Between the two arms of a robot's wrist fork is a small chamber where a lead passes. Close it, but keep clear of the head that swings just above.

Datum: the head's pitch axis, midway between the fork arms. Depths run from it toward the chamber, x lies across the axis, and y along it.

The head sweeps to a depth of 33. The fork arms' inner faces are at y = ±19.65. The chamber's side walls end at a depth of 43.4 with outer faces at x = ±19.25, and each has a lip 1.2 high with its outer face at x = ±18.0, which ends at y = ±18.0. There is no wall along the arms.

A hub 25 across and webs from it to both arms, within x ±7.1, end at a depth of 39.8. Two pillars at (13, 13.5) and (-13, -13.5) end at a depth of 42.2, with 1.6 holes.

Fingers press on it. The head also stops on it when a hand pushes it past its travel of 115° either way: its barrel, 38 across, comes down on the lid's edge at x = ±19.2. A push of 50 N at the tool's face, 65.5 from the axis, gives 87 N there, at a lever of 37.5. It is removed to reach the screws below. One per arm, 3,000 a year.

The webs decide the height. They end 39.8 mm from the pitch axis. With 0.3 mm of air and a 2.1 mm top, the lid's face comes to 37.4 mm, which leaves 4.4 mm to the swinging head.

The webs also run on into both fork arms, so the lid's two walls beside the arms can't be closed. Each has a notch 15 mm wide, 0.4 mm clear of the webs on either side. The notches open downward, so the mould still needs no slide. I make the lid in PC-ABS.

It is a shallow box, 38.4 x 39 mm and 5.9 mm deep. Its rim is thinned to 1.05 mm, to drop outside the chamber's lips, and stops 0.1 mm short of the seat.

The lid rests on the lips, and on its two pillars through 6.2 mm bosses. When the head stops on the lid, its 87 N lean 36° inward, so their line meets the seat between the lips and can't tip the lid. Sideways that leaves 51 N, or 7.5 MPa where the two screws bear on their 1.7 mm floors. So two tapping screws on a diagonal are enough, and their heads are sunk in wells.

The model, in build123d:

```python
"""Wrist fork lid. The origin is the brief's datum; depth runs along -Y, and the brief's y is -Z here."""

from math import acos, atan2, cos, degrees, hypot, radians, sin, tan
from build123d import *

RUN_GAP = 0.8  # between a link and each arm of the fork that carries it
WALL = 2.5
THIN = 2.1
DRAFT = 0.6
LIP = 1.2
LAND = 1.05
REVEAL = 0.1
CLEAR_D, WELL_D, WELL_BOSS_D, WELL_FLOOR = 2.3, 4.1, 6.2, 1.7  # screw wells
FORK_R, FORK_LENGTH, FORK_ROOT, FORK_LID, FORK_SEAM = 18.8, 52.4, 15, 6, 25
FORK_LID_SCREWS = [(13, 13.5), (-13, -13.5)]
HEAD_HALF = 19.2
FORK_INNER = HEAD_HALF + RUN_GAP
ALONG_Y = Plane(origin=(0, 0, 0), x_dir=(1, 0, 0), z_dir=(0, 1, 0))  # local x, y, z are x, -z, y
ADD = Mode.ADD
CUT = Mode.SUBTRACT
UPRIGHT = (Align.CENTER, Align.CENTER, Align.MIN)


def lean(height, draft=DRAFT):
    return abs(height) * tan(radians(draft))


def polar(r, angle, centre=(0, 0)):
    return (centre[0] + r * cos(radians(angle)), centre[1] + r * sin(radians(angle)))


def belt(circles):
    """The outline stretched round circles (x, y, r), given anticlockwise; r = 0 is a sharp corner."""
    pairs = list(zip(circles, circles[1:] + circles[:1]))
    normals = [degrees(atan2(b[1] - a[1], b[0] - a[0]) - acos((a[2] - b[2]) / hypot(b[0] - a[0], b[1] - a[1]))) for a, b in pairs]
    with BuildSketch() as sketch:
        with BuildLine():
            for (a, b), before, after in zip(pairs, normals[-1:] + normals, normals):
                if a[2]:
                    ThreePointArc(*[polar(a[2], before + (after - before) % 360 * k / 2, a) for k in range(3)])
                Line(polar(a[2], after, a), polar(b[2], after, b))
        make_face()
    return sketch.face()


def oblong(x0, x1, y0, y1, r=0, grow=0):
    corners = [(x0 + r, y0 + r), (x1 - r, y0 + r), (x1 - r, y1 - r), (x0 + r, y1 - r)]
    if r:
        return belt([(x, y, r + grow) for x, y in corners])
    return belt([(x + i * grow, y + j * grow, 0) for (x, y), (i, j) in zip(corners, ((-1, -1), (1, -1), (1, 1), (-1, 1)))])


def stack(outline, levels, mode=ADD, plane=Plane.XY):
    """A ruled body through outline(inset, ...) at each level (z, inset, ...)."""
    loft([plane.offset(z) * outline(*insets) for z, *insets in levels], ruled=True, mode=mode)


def block(x0, x1, y0, y1, tip, root, r=0, mode=ADD, plane=Plane.XY, draft=DRAFT):
    """A rib, pad or pocket that has its size at tip and grows by the draft toward root."""
    stack(lambda grow: oblong(x0, x1, y0, y1, r, grow), [(tip, 0), (root, lean(root - tip, draft))], mode, plane)


def pegs(spots, d, tip, root, mode=ADD, plane=Plane.XY, draft=DRAFT):
    """Round bosses or holes, d across at tip, that grow by the draft toward root."""
    with Locations(*[plane.location * Location((x, y, tip), (0 if root > tip else 180, 0, 0)) for x, y in spots]):
        if draft:
            Cone(d / 2, d / 2 + lean(root - tip, draft), abs(root - tip), align=UPRIGHT, mode=mode)
        else:
            Cylinder(d / 2, abs(root - tip), align=UPRIGHT, mode=mode)


def bores(spots, d, floor, mouth, plane=Plane.XY, lead_in=0, draft=0):
    """Holes from mouth to floor, with a lead-in chamfer at the mouth."""
    pegs(spots, d, floor, mouth, CUT, plane, draft)
    if lead_in:
        pegs(spots, d - 2 * lead_in, mouth + (2 if floor > mouth else -2) * lead_in, mouth, CUT, plane, 45)


def wells(spots, seat, mouth, plane=Plane.XY):
    """Screw pockets from mouth down to a floor that bears on the other piece at seat."""
    floor = seat + (WELL_FLOOR if mouth > seat else -WELL_FLOOR)
    bores(spots, WELL_D, floor, mouth, plane, draft=DRAFT)
    bores(spots, CLEAR_D, seat, floor, plane)


FORK_TOP = FORK_ROOT - FORK_LENGTH
FORK_LID_SEAM = FORK_TOP - FORK_LID
FORK_RIB_X = 4.6
FORK_LID_NOTCH = FORK_RIB_X + WALL + 0.4  # the webs pass through the lid's side walls


def fork_half(y, inset=0):
    return FORK_R + lean(y) - inset


rim, z = FORK_LID_SEAM + LIP, FORK_INNER - 0.5
with BuildPart() as room:
    x = fork_half(FORK_TOP, THIN)
    block(-x, x, THIN - z, z - THIN, FORK_TOP - THIN, FORK_LID_SEAM, plane=ALONG_Y)
    pegs(FORK_LID_SCREWS, WELL_BOSS_D, rim, FORK_TOP, CUT, ALONG_Y)
    x = fork_half(rim, LAND)
    block(-x, x, LAND - z, z - LAND, rim, FORK_LID_SEAM, plane=ALONG_Y)
    block(-FORK_LID_NOTCH, FORK_LID_NOTCH, -FORK_SEAM, FORK_SEAM, FORK_TOP - THIN, FORK_LID_SEAM, plane=ALONG_Y)
with BuildPart() as lid:
    x = fork_half(FORK_TOP)
    block(-x, x, -z, z, FORK_TOP, FORK_LID_SEAM + REVEAL, plane=ALONG_Y)
    add(room.part, mode=CUT)
    wells(FORK_LID_SCREWS, rim, FORK_TOP, ALONG_Y)

result = lid.part
```
